Behind its propellers, a deep-sea vehicle carries its steering gear on the end of a fixed hollow titanium axle. This part joins the two. Datums are the axle's axis and the part's front face; y is to port, z up.

- Axle: 80 mm bore; M5 threads at radius 45, up, down and to each side. Its end stops 0.3 mm short of the front face, which clamps a ring of parts round the axle, from radius 50 to 64.
- Four titanium bars behind: one M5 thread each, at radius 79, up, down and to each side.
- Square centre bar, 30 mm: M5 threads at (8, 8) and (−8, −8).
- Three 34 mm gearmotors at (33, 33), (33, −33) and (−33, 33): two M4 threads each, 22 mm apart, square to the radius. Each pushes forward with up to 480 N.

A rotor of radius 96 spins 2.2 mm ahead of the front face. Nine cables pass into the axle, each with a 15 mm plug; a motor's cable leaves its front end at radius 34. The covers leave 181 mm across. Seawater, 600 bar; two a year.

Everything behind the axle must be true to it, so this is a turned disc with a pilot, 79.94 mm across and 3 mm long, that enters the 80 mm bore. Pilot and front face are turned first, in one setting. The disc is 180 mm across, inside the covers' 181. Titanium grade 2 matches its neighbours and stands up to the sea.

The rotor passes close to the outer screws and the axle covers the motors', so these are countersunk from the front. At 8 mm thick, the disc keeps about 5 mm of metal under an M5 countersink. The motors stand at radius 47, only 3 mm inside the ring that backs the plate, so their push hardly bends it.

Eight cable holes lie inside the pilot: four of 16 mm at radius 30 on the diagonals, and four of 19 mm at radius 28 between them. Each passes a 15 mm plug, and nearly 5 mm of metal stays between neighbours. The motors partly cover three of the 16 mm holes, so their plugs go through before the motors are seated. The ninth cable, 3 mm thick, shares a 19 mm hole, where a plug still passes beside it. A jig sets all the holes.

The model, in CadQuery:

```python
"""Tail plate.

It is drawn with its front face on z = 0; z points aft, x up and y to port.
Hull coordinates, used for some of the screws: x forward, y to port, z up from the axle's axis.
"""

import math
import cadquery as cq

CARRIER_BORE = 80
CARRIER_END_PCD = 90
TAIL_PLATE_T = 8
TAIL_PLATE_R = 90
BEARER_SCREW_R = 79
TILLER_ARM = 33
MOTOR_WAY = (30, 16)  # radius of the ring, diameter
SENSOR_WAY = (28, 19)
TURNS = {"top": 0, "port": -90, "starboard": 90}
FIN_MOTOR_PCD = 22
CLEAR = {4: 4.5, 5: 5.5}
SINK = 2.24  # head diameter per mm of thread
CENTRE_SCREWS = [(8, 8), (-8, -8)]


def polar(r, angle):
    return r * math.cos(math.radians(angle)), r * math.sin(math.radians(angle))


def ring(count, pcd, start=0):
    return [polar(pcd / 2, start + 360 * k / count) for k in range(count)]


def motor_screws():
    """Screws of the three fin motors, as hull (y, z)."""
    points = []
    for angle in TURNS.values():
        cy, cz = polar(TILLER_ARM * math.sqrt(2), 45 + angle)
        points += [(cy + y, cz + z) for y, z in ring(2, FIN_MOTOR_PCD, 135 + angle)]
    return points


def make_tail_plate():
    pilot = CARRIER_BORE / 2 - 0.03
    plate = (
        cq.Workplane("XY")
        .circle(TAIL_PLATE_R)
        .extrude(TAIL_PLATE_T)
        .edges("%CIRCLE")
        .chamfer(0.5)
        .faces("<Z")
        .workplane()
        .circle(pilot)
        .extrude(3)
        .faces("<Z")
        .edges()
        .chamfer(0.5)
    )

    # Countersunk screws from the front of the tail plate, in hull coordinates (y, z)
    front = cq.Workplane("YX")
    pilot_front = cq.Workplane("YX", origin=(0, 0, -3))
    plate = (
        plate.copyWorkplane(front)
        .pushPoints(ring(4, 2 * BEARER_SCREW_R))
        .cskHole(CLEAR[5], SINK * 5, 90)
        .copyWorkplane(pilot_front)
        .pushPoints(CENTRE_SCREWS)
        .cskHole(CLEAR[5], SINK * 5, 90)
        .copyWorkplane(front)
        .pushPoints(motor_screws())
        .cskHole(CLEAR[4], SINK * 4, 90)
    )

    # Ways for the motors and sensors, and the carrier's screws
    back = cq.Workplane("XY", origin=(0, 0, TAIL_PLATE_T))
    for r, d, start in ((*MOTOR_WAY, 45), (*SENSOR_WAY, 0), (CARRIER_END_PCD / 2, CLEAR[5], 0)):
        plate = plate.copyWorkplane(back).pushPoints(ring(4, 2 * r, start)).hole(d)
    return plate


result = make_tail_plate()
```
